The foresail of a small balanced rig hangs between three points that turn with it. From the mast's axis, at the height of the fore boom's axis, these are: an eye 714 mm ahead and 28 up, with a short turnbuckle on it that takes about 90 mm; an eye 45 ahead and 48 up; and an ear 25 ahead and 1515 up. Cord lashings join them to 7 mm eyelets in the sail. The one at the lower aft corner leads almost straight down, so a second cord hauls that eyelet aft: it runs round both sides of the mainsail's sleeve to the mainsail's tack eyelet, 36 abaft the mast's axis and 100 up, and its knot sets the foot's slack. Patches and tapes of 0.5 mm cloth, pieces of their own, are sewn to both faces of the sail. The mainsail's sleeve fills a 15 mm radius round the mast and mustn't be touched by the sail. The sail should give about 0.45 m², to balance the main, and stand 120 Pa of wind in constant sun and salt. Two boats a year need one each.

There is no stay inside the luff, so it is cut straight, 1,444 mm long, and leans aft by 24 degrees. The leech is straight too and, once hoisted, runs upright about 4 mm ahead of the mainsail's sleeve. That uses all the width there is without rubbing. With a foot curved downwards the area comes to 0.46 m².

The cloth is 0.5 mm polyester sailcloth. Lashed with a little slack, it fills to about 37 mm of depth on a 568 mm chord, a radius of 1,100 mm. At 120 Pa the pull across it is only 0.13 N per mm, so the corners decide its strength, not the panel. There the patches make three layers, 1.5 mm in all, for each eyelet to grip. The three eyelet holes are 7.3 mm. A laser cuts outline and holes from the roll and seals the edges as it goes, so no thread frays.

CAD program (FreeCAD, mm):

```python
"""Jib, drawn filled by the wind; the laser's pattern is this shape unrolled.

The origin is the luff's lower end, the luff runs along Y, the chord along X, and the belly is toward -Z.
Hoisted, that end is 630 ahead of the mast's axis and 150 above the fore boom's.
"""

import math
import FreeCAD as App
import Part
from FreeCAD import Vector

CLOTH_T = 0.5
CRINGLE_D = 7.3
JIB_CHORD = 568
JIB_R = 1100
JIB_LUFF = 1444
JIB_FOOT = [(55, -36), (367, 80), (JIB_CHORD, 226)]
JIB_HEAD = (22, 1454)
JIB_CRINGLES = {"tack": (20, 6), "clew": (546, 234), "head": (15, 1430)}


def holes(places, diameter, length):
    """Drill bodies along the z axis of each place, through its origin."""
    drill = Part.makeCylinder(diameter / 2, length, Vector(0, 0, -length / 2))
    return [drill.transformed(place.toMatrix()) for place in places]


JIB_CAMBER = (JIB_CHORD, JIB_R)


def camber_centre(camber):
    return camber[0] / 2, math.sqrt(camber[1] ** 2 - camber[0] ** 2 / 4)


def on_cloth(camber, point):
    """A place in the middle of the cloth, its z axis square to it."""
    x, z = camber_centre(camber)
    normal = Vector(x - point[0], 0, math.sqrt((camber[1] - CLOTH_T / 2) ** 2 - (x - point[0]) ** 2))
    return App.Placement(Vector(x, point[1], z) - normal, App.Rotation(Vector(0, 0, 1), normal))


def cloth(outline, camber, cringles):
    x, z = camber_centre(camber)
    start, along = Vector(x, -2000, z), Vector(0, 1, 0)
    outer = Part.makeCylinder(camber[1], 4000, start, along)
    inner = Part.makeCylinder(camber[1] - CLOTH_T, 4000, start, along)
    piece = outer.cut(inner).common(outline.extrude(Vector(0, 0, 400)))
    return piece.cut(holes([on_cloth(camber, point) for point in cringles.values()], CRINGLE_D, 8 * CLOTH_T))


def jib_outline():
    foot = [Vector(*point, -200) for point in JIB_FOOT]
    arc = Part.Arc(*foot).toShape()
    edges = Part.makePolygon([
        foot[-1],
        Vector(*JIB_HEAD, -200),
        Vector(0, JIB_LUFF, -200),
        Vector(0, 0, -200),
        foot[0],
    ]).Edges
    return Part.Face(Part.Wire([arc] + edges))


result = cloth(jib_outline(), JIB_CAMBER, JIB_CRINGLES)
Part.show(result)
```
